- Carries a 2.5-inch drive in a server bay and closes the bay's front against radio noise. Datum: front face x = 0, underside z = 0, middle y = 0; rear is −x.
- Drive: up to 70.1 wide, 15 high, front end at x −9.65. M3 bottom holes at y ±30.86, x −19.5 and −96.1. Screws are 3 long under flat heads 4.5 × 0.6, which must not stand below z = 0; thread entry 2 to 2.5.
- Plastic rails, 2 thick, lie outside at y ±35.9, z 3.1 to 13.3. They seat by sliding 2.6 rearward. Their ledges, 1.05 thick, then start at x −100.3, −53.0 and −9.9, z 8.2 (left rear 6.5). A barb on each rail, 0.4 high and with its front face at x −3.0, then snaps into the front hook's cut-out.
- Ground strips of 0.1 spring steel lie between arms and rails. Each has an eye that goes over the middle hook, and two bows, 2.7 wide, that stand out through the rail at x −72 and −28, z 8.2. A tongue of the arm stands inside each bow.
- Front housing: 2.2 screws at y −30.4 and 12.4, z 8.2; dowels 1.6, 4.2 above and below the left one.
- Air 0.5 l/s through the front, by holes at most 8 across.
- 20 N sideways at either rear end, empty.
- Total height 18 at most; 500,000 a year.
- No countersinks can be coined in formed sheet.

The front must shield and the sides have only 0.85 each between drive and rail, so I fold the whole frame from 0.6 stainless 304 in a progressive die. That leaves 0.25 beside the widest drive.

The open rear is the hard load. On the 11.2 high corner bend alone, 20 N at 109 would give over 3,000 MPa. Floor flanges are therefore spot welded under a sill of the front wall, and a lug of each arm under the crossbar, which makes closed corners.

Screw seats are embossed by 0.7. The 0.6 heads bear on the flat roof of the hollow, 0.1 above the underside, and 2.4 of thread enters the drive.

Three hooks are lanced from each arm. They leave 1.15 under them for the 1.05 ledges, and point forward so that the rail slides in rearward.

Sixteen holes of 5 × 4.6 give 363 mm² for air, with webs of 0.8 and more for the punch. The crossbar ends level with a 15 high drive, at 16.3.

The part in FreeCAD (millimetres):

```python
"""Frame."""

import FreeCAD as App
import Part
from FreeCAD import Vector
from math import cos, radians, sin

X, Y, Z = Vector(1, 0, 0), Vector(0, 1, 0), Vector(0, 0, 1)

MID = 8.2  # height of the middle of rails and front housing
SNUG = 0.1
SHEET, BEND_R = 0.6, 0.6
OUTER_R = BEND_R + SHEET
WALL_IN = 35.3  # SFF-8201: takes a drive of 70.1
ARM_L, WALL_FOOT, WALL_TOP, CORNER_R = 110.5, 2.2, 13.4, 1
NECK_Y = WALL_IN - BEND_R - SHEET
FLOOR_X, FLOOR_Y = (-109, -1.5), 26.4
FLOOR_NOSE, FLOOR_NOSE_R = (6.5, 3.8), 2.5  # tapered rear corner
SEAT_X, SEAT_PITCH, SEAT_Y = -19.5, 76.6, 61.72 / 2  # SFF-8201 bottom holes, M3
SEAT_D, SEAT_H, SEAT_HOLE = 5, 0.7, 3.3
SEAT_XS = (SEAT_X, SEAT_X - SEAT_PITCH)
DRIVE_H = 15  # SFF-8201: the tallest drive lies flush with the crossbar
TOP_Z = SHEET + SEAT_H + DRIVE_H
CROSSBAR_Y, BROW_L, BROW_ANGLE = 35.5, 1.2, 70
CROSSBAR_RUNS = [(0, BROW_ANGLE), (BROW_L, 90 - BROW_ANGLE), (6.8, 0)]  # (straight, then turn); level, to lie flat on the lugs
CROSSBAR_Z = TOP_Z - OUTER_R - BROW_L * cos(radians(BROW_ANGLE))
LAP = 0.01  # the welding jig presses the laps together
LUG_X, LUG_RUNS = (-8.6, -2.6), [(TOP_Z - SHEET + LAP - OUTER_R - WALL_TOP, 90), (3, 0)]  # turned in against the crossbar's underside
SILL_Z, SILL_RUNS = SHEET - LAP + OUTER_R, [(0, -90), (4.5, 0)]  # the front wall's foot, turned back onto the floor flanges
SCREW_YS = (-30.4, 12.4)
SCREW_HOLE = 2.6
DOWEL_Z = 4.2
DOWEL_D = 1.6
GRILLE_HOLE, GRILLE_PITCH, GRILLE_R = (5, 4.6), 5.8, 0.6
GRILLE_YS = [SCREW_YS[1] + k * GRILLE_PITCH for k in range(-5, 4) if k]
TAB_W, TAB_R, CUTOUT_W, CUTOUT_R = 2.7, 0.6, 4.6, 0.4
HOOK_XS, HOOK_DROP = (-102.5, -54.8, -11.4), 1.7  # roots; the left rear hook sits lower
HOOK_OUT, HOOK_ANGLE, HOOK_FLAT, HOOK_CUTOUT = 1.75, 70, 2.1, 8.5
HOOK_RISE = (HOOK_OUT - (2 * BEND_R + SHEET) * (1 - cos(radians(HOOK_ANGLE)))) / sin(radians(HOOK_ANGLE))
HOOK_RUNS = [(SHEET, HOOK_ANGLE), (HOOK_RISE, -HOOK_ANGLE), (HOOK_FLAT, 0)]
BOW_XS = (-72, -28)
TONGUE_ROOT, TONGUE_CUTOUT = -2.7, 6.9  # root from the middle of a bow, cut-out from the root
TONGUE_RUNS = [(SHEET, 6), (5.9, 0)]


def folded(origin, right, up, start, heading, runs, thick=SHEET, radius=BEND_R):
    """The section of bent sheet whose middle runs straight, then turns, for each (length, degrees)."""

    def ahead(at, length, turn=0):
        x, y, angle = at
        way = radians(angle + turn / 2)
        return x + length * cos(way), y + length * sin(way), angle + turn

    def beside(at, side):
        x, y, angle = at
        u = x - side * thick / 2 * sin(radians(angle))
        v = y + side * thick / 2 * cos(radians(angle))
        return origin + right * u + up * v

    at, legs = (*start, heading), []  # each leg: begin, middle of a bend, end
    for length, turn in runs:
        if length:
            end = ahead(at, length)
            legs.append((at, None, end))
            at = end
        if turn:
            middle, end = [
                ahead(at, (2 * radius + thick) * sin(radians(abs(t) / 2)), t) for t in (turn / 2, turn)
            ]
            legs.append((at, middle, end))
            at = end

    # Out along one side of the sheet, across its end, and back along the other
    outline = [(middle, end, 1) for _, middle, end in legs]
    outline += [(None, at, -1)]
    outline += [(middle, begin, -1) for begin, middle, _ in reversed(legs)]
    outline += [(None, legs[0][0], 1)]
    edges, last = [], beside(legs[0][0], 1)
    for middle, end, side in outline:
        point = beside(end, side)
        if middle:
            edges.append(Part.Arc(last, beside(middle, side), point).toShape())
        else:
            edges.append(Part.LineSegment(last, point).toShape())
        last = point
    return Part.Face(Part.Wire(edges))


def round_end(solid, way, radius):
    """Bent sheet with rounded corners where it ends, farthest along way."""
    reach = max(face.CenterOfMass.dot(way) for face in solid.Faces)
    ends = [face for face in solid.Faces if face.CenterOfMass.dot(way) > reach - 1e-4]
    corners = [edge for face in ends for edge in face.Edges if abs(edge.Length - SHEET) < 1e-4]
    return solid.makeFillet(radius, corners)


def rounded_box(size, corner, axis, radius):
    """A box whose edges along axis are rounded."""
    box = Part.makeBox(*size, corner)
    edges = [e for e in box.Edges if abs(e.tangentAt(e.FirstParameter).dot(axis)) > 0.999]
    return box.makeFillet(radius, edges)


def hook_places(side):
    """Root and height, from the middle, of each hook on the left (-1) or right (1) arm."""
    return [(x, -HOOK_DROP if side < 0 and x == HOOK_XS[0] else 0) for x in HOOK_XS]


def tabs(side):
    """Root, height, length of cut-out and folds of all that is bent out of an arm."""
    hooks = [(x, MID + z, HOOK_CUTOUT, HOOK_RUNS) for x, z in hook_places(side)]
    return hooks + [(x + TONGUE_ROOT, MID, TONGUE_CUTOUT, TONGUE_RUNS) for x in BOW_XS]


def tab(runs):
    """A finger of the arm, bent toward +y from x = 0, with rounded corners."""
    finger = folded(Vector(0, 0, -TAB_W / 2), X, Y, (-SHEET, 0), 0, runs).extrude(Z * TAB_W)
    return round_end(finger, X, TAB_R)


wall_y, arm = WALL_IN + SHEET / 2, ARM_L - OUTER_R

floor = folded(
    Vector(FLOOR_X[0], 0, 0),
    Y,
    Z,
    (wall_y, WALL_FOOT),
    -90,
    [(WALL_FOOT - OUTER_R, -90), (WALL_IN - BEND_R - FLOOR_Y, 0)],
).extrude(X * (FLOOR_X[1] - FLOOR_X[0]))
nose_x, nose_y = FLOOR_X[0] + FLOOR_NOSE[0], FLOOR_Y + FLOOR_NOSE[1]
nose = Part.makePolygon(
    [
        Vector(FLOOR_X[0], FLOOR_Y, 0),
        Vector(nose_x, FLOOR_Y, 0),
        Vector(FLOOR_X[0], nose_y, 0),
        Vector(FLOOR_X[0], FLOOR_Y, 0),
    ]
)
floor = floor.cut(Part.Face(nose).extrude(Z * SHEET))
nose_corners = [Vector(nose_x, FLOOR_Y, SHEET / 2), Vector(FLOOR_X[0], nose_y, SHEET / 2)]
floor = floor.makeFillet(
    FLOOR_NOSE_R,
    [e for e in floor.Edges if any((e.CenterOfMass - c).Length < 0.01 for c in nose_corners)],
)
# Screw seats: the hollow under each takes a wafer head, which bears flat on its roof
for x in SEAT_XS:
    place = Vector(x, SEAT_Y, 0)
    seat = Part.makeCone(SEAT_D / 2 + SEAT_H, SEAT_D / 2, SEAT_H, place)
    floor = floor.fuse(seat.translated(Z * SHEET)).cut(seat)
    floor = floor.cut(Part.makeCylinder(SEAT_HOLE / 2, TOP_Z, place))

lug = folded(Vector(LUG_X[0], 0, 0), Y, Z, (wall_y, WALL_TOP), 90, LUG_RUNS).extrude(X * (LUG_X[1] - LUG_X[0]))
lug = round_end(lug, -Y, TAB_R)

crossbar = folded(
    Vector(0, -CROSSBAR_Y, 0), X, Z, (-SHEET / 2, CROSSBAR_Z), 90, CROSSBAR_RUNS
).extrude(Y * (2 * CROSSBAR_Y))
crossbar = round_end(crossbar, -X, CORNER_R)

sill = folded(Vector(0, -NECK_Y, 0), X, Z, (-SHEET / 2, SILL_Z), -90, SILL_RUNS).extrude(Y * (2 * NECK_Y))
sill = round_end(sill, -X, TAB_R)

frame = folded(
    Vector(0, 0, WALL_FOOT),
    X,
    Y,
    (-ARM_L, -wall_y),
    0,
    [(arm, 90), (2 * (WALL_IN - BEND_R), 90), (arm, 0)],
).extrude(Z * (WALL_TOP - WALL_FOOT))
frame = round_end(frame, -X, CORNER_R)
front = Part.makeBox(SHEET, 2 * NECK_Y, CROSSBAR_Z - SILL_Z, Vector(-SHEET, -NECK_Y, SILL_Z))
# The front corners are closed boxes: floor flanges spot welded to the sill, lugs to the crossbar
for part in (front, crossbar, sill, floor, floor.mirror(Vector(), Y), lug, lug.mirror(Vector(), Y)):
    frame = frame.fuse(part).removeSplitter()

# Grille, and holes for the front housing's screws and dowels
grille = [
    rounded_box(
        (SHEET, *GRILLE_HOLE),
        Vector(-SHEET, y - GRILLE_HOLE[0] / 2, MID + k * GRILLE_PITCH / 2 - GRILLE_HOLE[1] / 2),
        X,
        GRILLE_R,
    )
    for y in GRILLE_YS
    for k in (-1, 1)
]
dowels = [
    Part.makeCylinder(DOWEL_D / 2 + SNUG, SHEET, Vector(-SHEET, SCREW_YS[0], z), X)
    for z in (MID - DOWEL_Z, MID + DOWEL_Z)
]
screws = [Part.makeCylinder(SCREW_HOLE / 2, SHEET, Vector(-SHEET, y, MID), X) for y in SCREW_YS]
frame = frame.cut(grille + dowels + screws)

# Hooks that hold the rails, and tongues that stand inside the ground bows
for side in (-1, 1):
    for x, z, length, runs in tabs(side):
        cutout = rounded_box(
            (SHEET + length, 2 * SHEET, CUTOUT_W),
            Vector(x - SHEET, side * wall_y - SHEET, z - CUTOUT_W / 2),
            Y,
            CUTOUT_R,
        )
        finger = tab(runs).rotated(Vector(), X, 90 - 90 * side).translated(Vector(x, side * wall_y, z))
        frame = frame.cut(cutout).fuse(finger)

result = frame.removeSplitter()
Part.show(result)
```
